A robot's round cast base is open underneath, and its cables lie in slack loops inside. This part closes that opening.

- The base has a recess 380 mm across in its underside, 4.5 mm deep from the floor. The opening inside it is 344 mm across.
- Twelve M4 threads, 7 mm deep, lie in the recess on a 360 mm circle, evenly spaced.
- A 1 mm rubber gasket lies between, squeezed to 0.85 mm.
- Nothing may stand below the base's foot, which is bolted flat to concrete.
- Load: the weight of a few cables, and handling while the base is moved about.
- The floor may be damp, and coolant can run under the foot.
- 400 a year.

The recess leaves 4.5 − 0.85 = 3.65 mm for the cover and its screw heads together, so the heads must sink into the sheet. An M4 countersink 9 mm across runs 2.25 mm deep before it meets the 4.5 mm hole. A 2 mm sheet can't hold it. I take 3 mm, which leaves 0.65 mm to the floor.

The disc is 378 mm across, 1 mm clear of the recess all round. The twelve holes sit 9 mm from its edge and about 93 mm apart, close enough to press the gasket evenly.

Mild steel is cheap and stiff, and painted it stands damp concrete, which attacks bare aluminium. A laser cuts the disc. The holes are then drilled and countersunk in a jig.

The part in build123d (millimetres):

```python
"""Floor cover, drawn upside down: the face at z = 0 lies on the gasket, and the countersunk face looks down at the floor."""

from typing import NamedTuple
from build123d import *

SHEET = 3
CLEAR = {3: 3.4, 4: 4.5, 5: 5.5, 6: 6.6, 8: 9, 10: 11, 12: 13.5, 16: 17.5}


def circle_of(place, pcd, count, start=0):
    return [place * Rot(0, 0, start + 360 * k / count) * Pos(pcd / 2, 0) for k in range(count)]


def chamfered(profile):
    """Points (radius, z) of a turned profile that is given as (diameter, z) or (diameter, z, chamfer)."""
    points = [Vector(p[0] / 2, p[1]) for p in profile]
    out = []
    for k, (p, here) in enumerate(zip(profile, points)):
        sides = (points[k - 1], points[(k + 1) % len(points)])
        out += [here + (side - here).normalized() * p[2] for side in sides] if p[2:] and p[2] else [here]
    return [(p.X, p.Y) for p in out]


def turned(profile, place=Location()):
    """The body that a profile of (diameter, z, chamfer) gives about the place's Z."""
    half = Face(Wire.make_polygon([(r, 0, z) for r, z in chamfered(profile)]))
    return place * Solid.revolve(half, 360, Axis.Z)


def cut(*bodies):
    add(list(bodies), mode=Mode.SUBTRACT)


class Bolts(NamedTuple):
    pcd: float
    count: int
    size: int
    start: float = 0

    def on(self, place=Location()):
        return circle_of(place, self.pcd, self.count, self.start)


FLOOR_COVER_D = 378
FLOOR_BOLTS = Bolts(360, 12, 4, 15)


def countersunk(places, size, d, depth):
    cut(*(turned([(0, 0), (d, 0), (CLEAR[size], (CLEAR[size] - d) / 2), (CLEAR[size], -depth), (0, -depth)], place) for place in places))


with BuildPart() as part:
    with BuildSketch():
        Circle(FLOOR_COVER_D / 2)
    extrude(amount=SHEET)
    countersunk(FLOOR_BOLTS.on(Pos(0, 0, SHEET)), 4, 9, SHEET)

result = part.part
```
